- Closes the electrics box of a slope mower against rain, and carries its controls.
- Datum: middle of the box, outer front face y 0, front top edge z 0.
- The box is 560 wide and 160 long. Its edge runs level to y 81, then falls at 45 degrees to z -77.5 at the rear.
- A foam seal, 10 x 3, should be pressed to 2 mm.
- Fixing points: M8 threads at (±221, 19), z 0, each under a rubber sealing washer 17 x 2 that is stuck to the lid; M6 threads in the rear wall at x ±200, z -96.
- To be carried: stop button, key switch, start button and charging socket (22.3 holes, up to 47 deep), meter (62 x 28) and antenna (M12).
- Batteries fill the box up to y 86, to 23 below the edge. Their poles, leads and strap, all in front of y 62, rise to 7 below it.
- Opened by hand for battery service. 300 a year.

The lid follows the box: a level top, then a panel at 45 degrees that faces a person standing behind the mower. It is one piece of 2 mm S235, laser-cut with all its openings and then folded.

Water must run off outside. Lips 15 deep hang over the front and sides with 2 mm of play. At the rear, a hem reaches 30 mm below the box's edge and takes two hand knobs. The top's underside lies 2 mm above the box edge, which presses the 3 mm seal by a third.

The switches sit 60 to 69 mm down the slope. There their bodies pass at least 5 mm behind the batteries. The shallow meter goes higher up, and the antenna stands outside, since the steel would screen it.

Two 10 mm holes in the top let hand knobs reach the M8 threads. The two at the rear have M6 studs 12 long, through 7 mm holes in the hem. Screws there would need a hex key, and longer studs would chafe the cables inside the rear wall. With all four knobs out, the lid lifts 100 mm and tips back, while the leads to its switches stay plugged in. It is powder coated.

The part in CadQuery (millimetres):

```python
"""Lid. The origin is the mower's; the brief's datum lies at y 330, z 426. The panel slopes to the rear. Its lips and hem hang over the box all round; four hand knobs press it on its seal."""

import math
import cadquery as cq

SIDES = (1, -1)
THIN = 2
COVER_TOP = 428
KNOB = (221, 349)
BOX_X = 280
BOX_FRONT = 330
BOX_REAR = 490
LID_RIDGE, LID_TOP, LID_SLOPE, LID_LIP = 413, COVER_TOP + THIN, 45, 15
LID_PLAY = 2
LID_HEM_Z = 318
LID_SCREW = (200, 330)  # hand knobs with M6 studs 12 long
LID_X, LID_FRONT, LID_REAR = BOX_X + LID_PLAY + THIN, BOX_FRONT - LID_PLAY - THIN, BOX_REAR + THIN + 0.3
STOP_AT, METER_AT, KEY_AT, START_AT = (-92, 69), (-125, 28), (60, 60), (140, 60)  # across, and down the slope
PANEL_HOLE, METER_HOLE = 22.3, (62, 28)  # IEC 60947 panel hole
ANTENNA_AT = (0, 82)
CHARGE_AT = (-42, 62)


def polar(r, angle):
    return r * math.cos(math.radians(angle)), r * math.sin(math.radians(angle))


def folded(outer, inner, plane, length):
    """A bent sheet between its outer and inner lines; the inside radius is THIN."""
    sheet = cq.Workplane(plane).polyline(outer + inner[::-1]).close().extrude(length)
    for line, radius in ((outer, 2 * THIN), (inner, THIN)):
        for u, v in line[1:-1]:
            middle = plane.toWorldCoords((u, v, length / 2)).toTuple()
            sheet = sheet.edges(cq.selectors.NearestToPointSelector(middle)).fillet(radius)
    return sheet


def mirrored(spot):
    return [(s * spot[0], spot[1]) for s in SIDES]


ridge = cq.Vector(0, LID_RIDGE, LID_TOP)
PANEL = cq.Plane(ridge, (1, 0, 0), (0, *polar(1, 90 - LID_SLOPE)))  # y runs down the slope

knee, relief = LID_TOP - (LID_REAR - LID_RIDGE) * math.tan(math.radians(LID_SLOPE)), 1.5 * THIN
slope_l, mitre = math.hypot(LID_REAR - LID_RIDGE, LID_TOP - knee), cq.Vector(0, *polar(1, -LID_SLOPE / 2))

# hem, panel, top and front lip
bend = THIN * math.tan(math.radians(LID_SLOPE / 2))
half_width = LID_X - 2 * THIN - 1
lid = folded(
    [(LID_REAR, LID_HEM_Z), (LID_REAR, knee), (LID_RIDGE, LID_TOP), (LID_FRONT, LID_TOP), (LID_FRONT, LID_TOP - LID_LIP)],
    [
        (LID_REAR - THIN, LID_HEM_Z),
        (LID_REAR - THIN, knee - bend),
        (LID_RIDGE - bend, LID_TOP - THIN),
        (LID_FRONT + THIN, LID_TOP - THIN),
        (LID_FRONT + THIN, LID_TOP - LID_LIP),
    ],
    cq.Plane((-half_width, 0, 0), (0, 1, 0), (1, 0, 0)),
    2 * half_width,
)

# side lips, mitred at the ridge
for way, length, side in (
    (cq.Vector(0, -1, 0), LID_RIDGE - LID_FRONT - 3 * THIN, -1),
    (PANEL.yDir, slope_l - 4 * THIN, 1),
):
    lip = folded(
        [(LID_X, -LID_LIP), (LID_X, 0), (LID_X - 4 * THIN, 0)],
        [(LID_X - THIN, -LID_LIP), (LID_X - THIN, -THIN), (LID_X - 4 * THIN, -THIN)],
        cq.Plane(ridge + way * relief, (-side, 0, 0), way),
        length - relief,
    )
    kept = (
        cq.Workplane(cq.Plane(ridge, (1, 0, 0), mitre * side))
        .workplane(offset=0.6)
        .rect(3 * LID_X, 3 * LID_X)
        .extrude(2 * slope_l)
    )
    lip = lip.intersect(kept)
    lid = lid.union(lip).union(lip.mirror("YZ"))

# knobs and screws
lid = lid.cut(
    cq.Workplane("XY", origin=(0, 0, LID_TOP)).pushPoints(mirrored(KNOB)).circle(10 / 2).extrude(-THIN)
)
lid = lid.cut(
    cq.Workplane("XZ", origin=(0, LID_REAR, 0)).pushPoints(mirrored(LID_SCREW)).circle(7 / 2).extrude(THIN)
)

# panel openings
panel = cq.Workplane(PANEL).workplane(offset=-1.5 * THIN)
lid = lid.cut(
    panel.pushPoints([STOP_AT, KEY_AT, START_AT, CHARGE_AT]).circle(PANEL_HOLE / 2).extrude(3 * THIN)
)
lid = lid.cut(panel.pushPoints([ANTENNA_AT]).circle(12.3 / 2).extrude(3 * THIN))
lid = lid.cut(
    panel.pushPoints([METER_AT]).rect(METER_HOLE[0] + 0.4, METER_HOLE[1] + 0.4).extrude(3 * THIN)
)

result = lid
```
